The winding shaft of a clockwork toy is 2.5 mm square, but it has to turn in a round 5.1 mm hole in a 0.6 mm steel side plate. This part goes on the square and turns with it; it also backs a thin ratchet disc, whose rear face lies 5.8 mm inside the plate's inner face, and stops the shaft when a child pulls on the key. Between disc and plate the rim of a gear passes 3.6 mm from the shaft's axis, and a 10 N side push on the key puts 25 N on the hole. The yearly number is 100,000.

A round bearing on a square shaft could be machined from the shaft itself, but a small acetal moulding does it for less work and runs well on steel. It is parted at its shoulder.

The journal is 5 mm across and 2.6 mm long, so it passes right through the plate. The 25 N side load gives 25/(5 × 0.6) = 8 MPa, which acetal bears easily.

Inside the plate the body widens to about 6.2 mm. That stays 0.5 mm clear of the passing gear and leaves a shoulder to take a pull on the key. The body is 5.57 mm long, which leaves 0.2 mm of end play between disc and plate.

The square hole is 2.55 mm, with four small ribs that close it to 2.4 mm. They crush as the bush is pressed on, so it grips without a tight tolerance. A lead-in starts it straight.

The model, in OpenSCAD:

```openscad
// Arbor bush. Backs the ratchet, and gives the square a round journal.
// z = 0 is the end against the ratchet disc, and the journal points up; the plate's inner face lies at z = 5.77.

$fn = 96;
eps = 0.01;

RIB_DRAFT = 0.6;
SQUARE_GRIP = 0.1;
CRUSH_R = 0.4;
LEAD_IN = 0.25;
PLAY = 0.1;
END_PLAY = 0.2;
MAIN_X = -3.5;
SIDE_X = 9.5;
SQUARE = 2.5;
BUSH_D = 6;
JOURNAL_D = 5;
JOURNAL_L = 2.6;
JOURNAL_CHAMFER = 0.3;
RATCHET_T = 0.2;

// A hole for the arbor's square, from z = 0 up, with its lead-in. Four ribs crush as it is pressed on.
module square_hole(depth) {
    lead_h = LEAD_IN * 2;
    mouth = SQUARE + 2 * LEAD_IN + 2 * eps * tan(40);
    tip = SQUARE + 2 * LEAD_IN - 2 * lead_h * tan(40);

    translate([0, 0, -eps])
        linear_extrude(lead_h + eps, scale = tip / mouth)
            square(mouth, center = true);

    translate([0, 0, -eps])
        linear_extrude(depth + 2 * eps)
            difference() {
                square(SQUARE + PLAY / 2, center = true);
                for (a = [0 : 90 : 270])
                    rotate(a)
                        translate([(SQUARE - SQUARE_GRIP) / 2 + CRUSH_R, 0])
                            circle(CRUSH_R);
            }
}

BODY_X = SIDE_X - END_PLAY;
SEAT_X = MAIN_X - 0.03;
BUSH_X = SEAT_X - RATCHET_T;
BUSH_L = BODY_X + BUSH_X;
length = BUSH_L;
bush_r = BUSH_D / 2 + 0.1;

difference() {
    rotate_extrude()
        polygon([
            [0, 0],
            [bush_r - length * tan(RIB_DRAFT), 0],
            [bush_r, length],
            [JOURNAL_D / 2, length],
            [JOURNAL_D / 2, length + JOURNAL_L - JOURNAL_CHAMFER],
            [JOURNAL_D / 2 - JOURNAL_CHAMFER, length + JOURNAL_L],
            [0, length + JOURNAL_L]
        ]);
    square_hole(BUSH_L + JOURNAL_L);
}
```
